- Back plate of a granulator's welded leg, the part that is screwed to the machine. Four legs a machine, 160 a year.
- Datum: floor for heights, the leg's centre line for widths.
- Machine side: a 40 mm steel side plate whose lower edge is at 400 mm. At the front legs its inner face is milled back, which leaves 25 mm. It has M16 threads at ±38 mm, at heights of 428 and 562 mm. The 35 mm screws have 3 mm washers, 30 mm across, and are tightened with a socket from outside.
- Leg: two upright cheeks, their inner faces 134 mm apart, and a sole whose top is at 65 mm.
- The rubber mount stands under the sole, 73 mm outward of the side plate's face. The soles of the rear legs run on to a second mount, 476 mm behind the leg's centre line.
- The machine weighs 2,300 kg. On an uneven floor it may rock on two legs: 2,300 x 9.81 / 2 = 11.3 kN each. It also vibrates.
- Indoors, dusty.

This plate takes the load from four screws into the cheeks and the sole. I cut it from 10 mm S235 by laser, holes included, and weld it between the cheeks. With them it forms a channel, so the plate need not be stiff by itself.

It is 134 mm wide and 537 mm high. It stands on the sole and ends 40 mm above the upper screws.

The mount's offset turns the leg with 11.3 kN x 73 mm = 825 N·m. Across the 134 mm between the screw rows that is 6.2 kN, or 3.1 kN a screw, which is little for an M16. The weight presses the plate with only 11,300 / (134 x 10) = 8 N/mm².

On a rear leg the second mount may carry the whole load. It then turns the leg in the plate's plane with 11.3 kN x 476 mm = 5,380 N·m. The screws lie 77 mm from the middle of their pattern, so each takes 17.5 kN in shear, or 19 kN with its share of the weight. An M16 of class 8.8 bears about 60 kN in shear, but its 80 kN of clamping force holds only 12 kN by friction (at 0.15), and the leg can slip in its holes. The two mounts of each rear leg must therefore be shimmed until they share the load. That leaves 10 kN a screw, which friction holds.

The 17.5 mm holes let the welded leg settle onto the threads. Their centres lie 29 mm from the cheeks, enough for washer and socket. With 10 mm of plate, 22 mm of each screw are left for the thread, which also stays within the 25 mm at the front legs.

CAD program (OpenSCAD, mm):

```openscad
// Leg web. y runs up from its lower edge, which stands on the sole, 65 mm above the floor.

$fn = 96;

CLEAR_16 = 17.5;  // ISO 273, medium
LEG_W = 154;
LEG_T = 10;
LEG_TOP = 602;
LEG_SCREWS = [for (x = [-38, 38], y = [428, 562]) [x, y]];
MOUNT_H = 50;
SOLE_T = 15;
SOLE_Z = MOUNT_H + SOLE_T;

eps = 0.01;

module pierce(points, diameter, thick) {
    for (p = points)
        translate([p[0], p[1], -eps])
            cylinder(d = diameter, h = thick + 2 * eps);
}

width = LEG_W - 2 * LEG_T;
thick = LEG_T;
holes = [for (p = LEG_SCREWS) p - [0, SOLE_Z]];

difference() {
    translate([-width / 2, 0, 0])
        cube([width, LEG_TOP - SOLE_Z, thick]);
    pierce(holes, CLEAR_16, thick);
}
```
